- What it does: one of ten idle rollers round a mecanum wheel, which let a small robot car slide sideways.
- It turns on a plain 2 mm steel pin, dry. The roller's middle lies 29.5 mm from the wheel's axle and the pin leans 45° to it.
- The plates leave 24.6 mm along the pin and a pocket 14 mm across at the middle, 11.8 mm at the ends.
- Together the ten must give a round wheel with a rolling radius of 35.9 mm.
- Load: 3 N in normal running, perhaps double when the car rocks onto two wheels.
- Indoor floors, dust but no water.
- 2,000 a year, so handling time per piece counts.

A straight cylinder would make a lumpy wheel. At 12 mm along the slanted pin, the pin is already hypot(29.5, 8.5) = 30.7 mm from the axle, against 29.5 mm in the middle. The roller therefore has to be a barrel: 12.8 mm in the middle, for 29.5 + 6.4 = 35.9 mm, and 10.6 mm at the ends, where the radius comes to about 35.9 mm again.

The length is 24 mm, which leaves 0.3 mm of play at each end. The bore is 2.3 mm, loose enough to run dry on the pin as printed. At 6 N the pressure in it is 6 / (2 x 24) = 0.13 MPa, so it needs no bush.

I print it in PLA, standing on end, so that bore and tread both come out round. Forty go on one plate, and each layer cools while the others are printed. The end edges have a 0.4 mm chamfer. Hard PLA grips less than rubber would.

The model, in FreeCAD:

```python
"""Roller."""

import FreeCAD as App
import Part
from FreeCAD import Vector

LEAD_IN = 0.4
ROLLER_L, ROLLER_D, ROLLER_END_D, ROLLER_BORE = 24, 12.8, 10.6, 2.3  # this barrel gives the wheel a round outline


def barrel_outline():
    """The roller's section about z: the half on +x."""
    half, end, middle = ROLLER_L / 2, ROLLER_END_D / 2, ROLLER_D / 2
    arc = Part.Arc(Vector(end, 0, -half), Vector(middle, 0, 0), Vector(end, 0, half)).toShape()
    lines = Part.makePolygon([
        Vector(end, 0, half),
        Vector(0, 0, half),
        Vector(0, 0, -half),
        Vector(end, 0, -half),
    ])
    return Part.Face(Part.Wire([arc] + lines.Edges))


section = barrel_outline()
roller = section.revolve(Vector(0, 0, 0), Vector(0, 0, 1), 360)
rims = [e for e in roller.Edges
        if isinstance(e.Curve, Part.Circle) and e.BoundBox.ZLength < 0.01]
roller = roller.makeChamfer(LEAD_IN, rims)
roller = roller.cut(Part.makeCylinder(ROLLER_BORE / 2, 2 * ROLLER_L, Vector(0, 0, -ROLLER_L)))

result = roller
Part.show(result)
```
